- Hangs one corner of a 48 kg overhead air-cleaning unit from an existing M8 threaded rod.
- Datum: the rod's axis, where it meets the unit's roof.
- Roof: flat 1 mm sheet with two M6 threads, 58 mm either side of the axis. The rod must end above it.
- The rod's nut and washer are fitted from the side with a spanner.
- Load: a quarter of the weight, 118 N straight up. At four times that it may bend but must not let go.
- Room: 90 mm above the roof; the unit's long edge is 46 mm to one side of the axis.
- Indoors, 0 to 40 °C, wiped with diluted isopropanol.
- 2400 a year.

The rod has to end above the roof, with its nut in reach. A bridge does this: the rod passes a 9 mm hole in its top, and 32 mm stays free underneath for the nut, the washer and the rod's end. The legs stand 84 mm apart, which leaves space for a spanner.

Both feet are alike and the rod is midway, so each screw takes half the load and the bracket does not tilt.

It is a 24 mm wide strip of 3 mm 304 stainless, laser-cut and bent four times. The weakest section is beside the rod's hole: (24 − 9) × 3² / 6 = 22.5 mm³. At the unit's own weight it sees 59 N × 58 mm / 22.5 mm³ = 152 MPa. At four times that it will bend, and a pull test must show that it holds.

The feet's ends are rounded to 10 mm. Their screw heads sit on flat metal, clear of the bends.

CAD program (FreeCAD, mm):

```python
"""Bracket."""

import FreeCAD as App
import Part
from FreeCAD import Vector

HEAVY = 3
BRACKET_L = 90
BRACKET_W = 24
BRACKET_H = 35
BRACKET_PITCH = 116
HANGER_HOLE = 9  # for an M8 rod
CLEAR = {3: 3.4, 4: 4.5, 5: 5.5, 6: 6.6}
BOTH = (-1, 1)


def edges_at(shape, x, y, z):
    """The edges centred at (+-x, +-y, z)."""
    place = Vector(x, y, z)
    found = []
    for e in shape.Edges:
        c = e.CenterOfMass
        if Vector(abs(c.x), abs(c.y), c.z).distanceToPoint(place) < 0.01:
            found.append(e)
    return found


half, tip = BRACKET_L / 2, (BRACKET_PITCH + BRACKET_W) / 2
inner = half - HEAVY

# the bent strip, with square corners at first
outline = [
    (-tip, 0), (-inner, 0), (-inner, BRACKET_H - HEAVY),
    (inner, BRACKET_H - HEAVY), (inner, 0), (tip, 0),
    (tip, HEAVY), (half, HEAVY), (half, BRACKET_H),
    (-half, BRACKET_H), (-half, HEAVY), (-tip, HEAVY),
]
points = [Vector(x, -BRACKET_W / 2, z) for x, z in outline]
profile = Part.Face(Part.makePolygon(points + points[:1]))
bracket = profile.extrude(Vector(0, BRACKET_W, 0))

# outside and inside of the bends
bracket = bracket.makeFillet(
    2 * HEAVY, edges_at(bracket, half, 0, BRACKET_H) + edges_at(bracket, inner, 0, 0))
bracket = bracket.makeFillet(
    HEAVY, edges_at(bracket, inner, 0, BRACKET_H - HEAVY) + edges_at(bracket, half, 0, HEAVY))

# rounded ends of the feet
bracket = bracket.makeFillet(10, edges_at(bracket, tip, BRACKET_W / 2, HEAVY / 2))

holes = [Part.makeCylinder(HANGER_HOLE / 2, 3 * HEAVY, Vector(0, 0, BRACKET_H - 2 * HEAVY))]
for s in BOTH:
    holes.append(Part.makeCylinder(CLEAR[6] / 2, 3 * HEAVY, Vector(s * BRACKET_PITCH / 2, 0, -HEAVY)))
for hole in holes:
    bracket = bracket.cut(hole)

result = bracket
Part.show(result)
```
